Needed: a hub that takes 0.175 N m, reversing, from a small motor to a floating cam. Its datum is the shaft's shoulder.
- Shaft: 3.99 mm, 6.3 mm long above the shoulder, with two opposite flats 3.2 mm apart from 0.5 mm up.
- A flexible bearing, inner ring 20 to 21.5 mm and 4.5 mm wide, must be carried from 0.8 mm up.
- On the same level lies a slider, 1.5 mm thick, with a 6.00 × 13.3 mm window along x, opened to 8.3 mm round in the middle, that has to be driven with 0.01 mm of play.
- Above the slider the cam leaves an opening 8.15 mm round, with a 13.6 × 6.6 mm slot along x. The cam must be kept from rising past 4.8 mm, and must lift off for service.
- A housing with a 22 mm bore passes over the finished hub; until then tools can reach it from the side.
- Screw heads pass at 7.2 mm. 3,000 a year.

Everything stacks on the shaft's shoulder, so the hub sits on it and carries the bearing on a flange 0.8 mm thick. That flange is 21.5 mm across: it supports the bearing's inner ring and still passes the 22 mm bore.

Two lugs, 13 mm over their ends and 5.99 mm wide, drive the slider. They are 3.9 mm high, more than the slider needs, because they also hold two M3 set screws that bear on the shaft's flats. A 4 mm screw ends 5.6 mm from the axis, inside the lug's 6.5 mm, with about 1.5 mm of metal on each side of the thread. Above the lugs, the 8 mm barrel has a groove at 4.8 mm for a standard circlip, which keeps the cam down and comes off with pliers.

Stainless 303 machines cleanly and the loads are small. The hub is turned with a stub to hold it by, the lugs are milled, and the cross holes are tapped.

The part in OpenSCAD (millimetres):

```openscad
// Drive hub. It sits on the shaft's shoulder, which sets the height of the bearing and the cam.

$fn = 96;
eps = 0.01;

LEAD_IN = 0.3;
EDGE_BREAK = 0.2;
WAVE_H = 4.5;
CAM_LIP_H = 0.5;
CLIP_ROOM_DEPTH = 1;
CLIP_GROOVE_D = 7.6;
CLIP_GROOVE_W = 0.9;
HUB_D = 8;
HUB_L = 6.6;
HUB_FLANGE_D = 21.5;
HUB_FLANGE_T = 0.8;
LUG_L = 13;
LUG_W = 6;
LUG_H = 3.9;
SET_SCREW_Z = 2.4;
SLIDE_PLAY = 0.01;  // of the lugs in the slider's window, with a selected slider
SMALL_CORNER = 1;
CORNER = 1.6;
HUB_BORE = 4;
CAM_H = CAM_LIP_H + WAVE_H;
CLIP_Z = CAM_H - CLIP_ROOM_DEPTH;

// A round middle with a bar across it along x.
module barred_circle(d, length, width, corner, blend) {
    offset(r = -blend) offset(delta = blend) {
        offset(r = corner)
            square([length - 2 * corner, width - 2 * corner], center = true);
        circle(d = d);
    }
}

module hub_lugs() {
    barred_circle(HUB_D, LUG_L, LUG_W - SLIDE_PLAY, SMALL_CORNER, CORNER);
}

module clip_groove() {
    translate([0, 0, HUB_FLANGE_T + CLIP_Z])
        linear_extrude(CLIP_GROOVE_W)
            difference() {
                circle(HUB_D);
                circle(d = CLIP_GROOVE_D);
            }
}

module hub() {
    difference() {
        union() {
            cylinder(d = HUB_FLANGE_D, h = HUB_FLANGE_T);
            // shaft with its lead-in
            rotate_extrude()
                polygon([
                    [0, 0],
                    [HUB_D / 2, 0],
                    [HUB_D / 2, HUB_L - LEAD_IN],
                    [HUB_D / 2 - LEAD_IN, HUB_L],
                    [0, HUB_L]
                ]);
            linear_extrude(HUB_FLANGE_T + LUG_H) hub_lugs();
        }
        clip_groove();
        translate([0, 0, -eps])
            cylinder(d = HUB_BORE, h = HUB_L + 2 * eps);
        // edge break of the bore
        translate([0, 0, -eps])
            cylinder(r1 = HUB_BORE / 2 + EDGE_BREAK + eps, r2 = HUB_BORE / 2 - eps,
                     h = EDGE_BREAK + 2 * eps);
        // M3 through both lugs
        translate([0, 0, SET_SCREW_Z])
            rotate([0, 90, 0])
                cylinder(d = 3, h = LUG_L + 2, center = true);
    }
}

hub();
```
